Between the balls of an oval-running bearing and a thin gear cup sits a ring that passes the oval on to the cup. Heights count from the balls' plane.

- 23 balls of 2.778 mm on a 29 mm circle, pushed out and in by 0.175 mm on the radius as the oval turns.
- A cage with an outside of 30.3 mm turns inside and needs clearance.
- The cup has a bore of 34 mm when round. The ring must slide in by hand.
- When sprung, the cup's wall leans by up to 1.2° and must not ride on an edge.
- The toothed band outside covers heights -2.5 to +2; the ring must not stand out of the cup's rim at +2.
- The oval passes at 3,500 rpm on average. Peak torque presses inward with about 210 N at two opposite places.
- 4,000 a year, greased.

Balls roll inside while the whole ring flexes, so I choose 100Cr6, turned, hardened and ground round. The balls carry the oval out to it.

The back is 33.99 mm at its middle, which slides into the cup with 0.01 mm of play. It is crowned to a radius of 45 mm. When the cup leans by 1.2°, contact moves 45 × 0.02 = 0.9 mm from the middle. The crown reaches 1.7 mm to each side, so the cup never meets an edge.

The ring is 4 mm wide and ends level with the rim. Its bore is 31.2 mm, 0.45 mm clear of the cage when round. At the oval's short axis the ring comes in by 0.175 mm, which leaves 0.275 mm, still clear. The groove has a radius of 1.44 mm and a depth of 0.29 mm, with 1.1 mm of steel behind it. Flexing gives 210,000 × 3 × 0.175 × 0.70/16.3² = 290 MPa at every pass, which is high and needs a fatigue test.

The part in CadQuery (millimetres):

```python
"""Outer wave ring. Round as it is ground; z = 0 is the balls' plane."""

from math import sqrt
import cadquery as cq

EDGE = 0.3
SLIP = 0.01
CUP_BORE = 34
CAM_T = 4
OUTER_LAND = 31.2
BALL_D = 2.778
BALL_PCD = 29
GROOVE_R, BALL_PLAY = 1.44, 0.005  # 0.02 on the diameter, of which the press on the cam leaves 0.01
CROWN_R = 45  # the outer ring's back falls 0.03 to each edge, so the coning cup rocks on it and meets no edge


def groove_centre(side):
    """Radius of the centre of a ball groove's arc; side 1 is the outer ring."""
    return BALL_PCD / 2 + side * (BALL_D / 2 + BALL_PLAY - GROOVE_R)


def crown(z):
    """The point (radius, height) of the outer wave ring's back at that height from the balls' plane."""
    return (CUP_BORE - SLIP) / 2 - CROWN_R + sqrt(CROWN_R ** 2 - z ** 2), z


half = CAM_T / 2
front, rear = crown(half - EDGE), crown(EDGE - half)

result = (
    cq.Workplane("XZ")
    .moveTo(*rear)
    .threePointArc(crown(0), front)
    .lineTo(front[0] - EDGE, half)
    .lineTo(OUTER_LAND / 2, half)
    .lineTo(OUTER_LAND / 2, -half)
    .lineTo(rear[0] - EDGE, -half)
    .close()
    .revolve(360, (0, 0), (0, 1))
    .cut(cq.Workplane(obj=cq.Solid.makeTorus(groove_centre(1), GROOVE_R)))
)
```
